Exhaust from five 3.6 kW gas radiants rises inside an upright grill burner and must leave through its lid, which closes the casing 887 mm above its base. From the middle of the burner's front, with x to the side and y back, the casing's sides stand at x = ±210 and the back at y = 235. At the front the sides slant from x = 147, y = 0 to x = 104, y = 80. The lid is welded to both sides. Exhaust comes up between y = 81 and 130, within x = ±90; the space behind holds the gas pipes and needs air. A firewall, fixed by screws at x = ±40, y = 142, grows up to 3 mm upward when hot. Two heat shutters turn on 8 mm bushes at x = ±198, y = -7. The lid reaches about 200 °C, and hands meet its edges when it is cold. We need 300 a year.

At 200 °C the lid has to be bare metal, and it must give a little as the firewall grows. A flat sheet of 0.8 mm stainless 304 does both. The firewall's screws sit 40 mm from the middle, far from the welded sides, where the sheet bends most easily.

The outline follows the casing. Two small ears reach forward to y = -15 and carry the shutters' bushes in 8.3 mm holes. Down each side a 19 mm flange laps over the casing, so water runs off outside.

Two slots, 162 x 10 mm, lie straight above the radiants and give the exhaust 3,200 mm². Nine shorter slots, 90 x 10 mm, air the space behind. Narrow slots keep strips of metal between them, so the lid stays in one plane.

Laser cutting makes all openings in one pass, and two bends finish the form. The edges are brushed 0.2 mm on both sides.

The model, in CadQuery:

```python
"""Burner lid."""

import cadquery as cq

THIN = 0.8
EDGE = 0.2  # the break that is brushed on both sides of a large sheet's cut edges
CLEAR = {3: 3.4, 4: 4.5, 5: 5.5, 6: 6.6, 8: 9}  # ISO 273 medium
BURNER_HALF, BURNER_D, BURNER_H, CHEEK_X, THROAT_X, FACE_Y, OPENING = 210, 235, 887, 147, 104, 80, 81
LID_DROP = 19
FIREWALL_Y = 130
FIREWALL_TOP_SCREWS = [(x, FIREWALL_Y + 12) for x in (-40, 40)]  # far from its welds, where the lid gives as the firewall grows
PIVOT_BUSH = (6.2, 8, THIN + 0.5)  # the top screw seats on it, and leaves the lid free
PIVOT_X = 198
PIVOT_Y = -7


def flange(x, y0, y1, z, length, t, edge):
    """A square flange down from the outer corner line at x and z, from y0 to y1.
    The sheet lies toward -x and ends 2 t short of that line."""
    root = 2 * t + 0.3
    bend = (
        cq.Workplane("XZ", origin=(x, y0, z))
        .moveTo(-root, 0)
        .lineTo(-2 * t, 0)
        .tangentArcPoint((0, -2 * t), relative=False)
        .lineTo(0, -root)
        .lineTo(-t, -root)
        .lineTo(-t, -2 * t)
        .tangentArcPoint((-2 * t, -t), relative=False)
        .lineTo(-root, -t)
        .close()
        .extrude(y0 - y1)
    )
    leg = (
        cq.Workplane("XY", origin=(x - t, y0, z - length))
        .box(t, y1 - y0, length - 2 * t, centered=False)
        .edges("not |X")
        .chamfer(edge)
    )
    return bend.union(leg)


# The lid's flat sheet: the burner's outline, with an ear for each shutter.
half = [
    (THROAT_X, FACE_Y),
    (CHEEK_X, 0),
    (PIVOT_X - 10, 0),
    (PIVOT_X - 7, PIVOT_Y - 8),
    (PIVOT_X + 7, PIVOT_Y - 8),
    (BURNER_HALF, 0),
    (BURNER_HALF, BURNER_D),
]

lid = (
    cq.Workplane("XY", origin=(0, 0, BURNER_H))
    .polyline(half + [(-x, y) for x, y in half[::-1]])
    .close()
    .extrude(-THIN)
    .edges("|Z")
    .fillet(2)
)

# the radiants' flue
lid = lid.pushPoints([(0, y) for y in (97, 115)]).slot2D(2 * OPENING, 10).cutBlind(-THIN)
lid = (
    lid.pushPoints([(x, y) for x in (-120, 0, 120) for y in (170, 190, 210)])
    .slot2D(90, 10)
    .cutBlind(-THIN)
)

# Both sides of the cut edges are broken, but for those of the round holes.
lid = lid.faces("|Z").edges().chamfer(EDGE)
lid = lid.pushPoints([(-PIVOT_X, PIVOT_Y), (PIVOT_X, PIVOT_Y)]).hole(PIVOT_BUSH[1] + 0.3)
lid = lid.pushPoints(FIREWALL_TOP_SCREWS).hole(CLEAR[4])

side = flange(BURNER_HALF + 2 * THIN, 4, BURNER_D - 3, BURNER_H, LID_DROP, THIN, EDGE)

result = lid.union(side).union(side.mirror("YZ"))
```
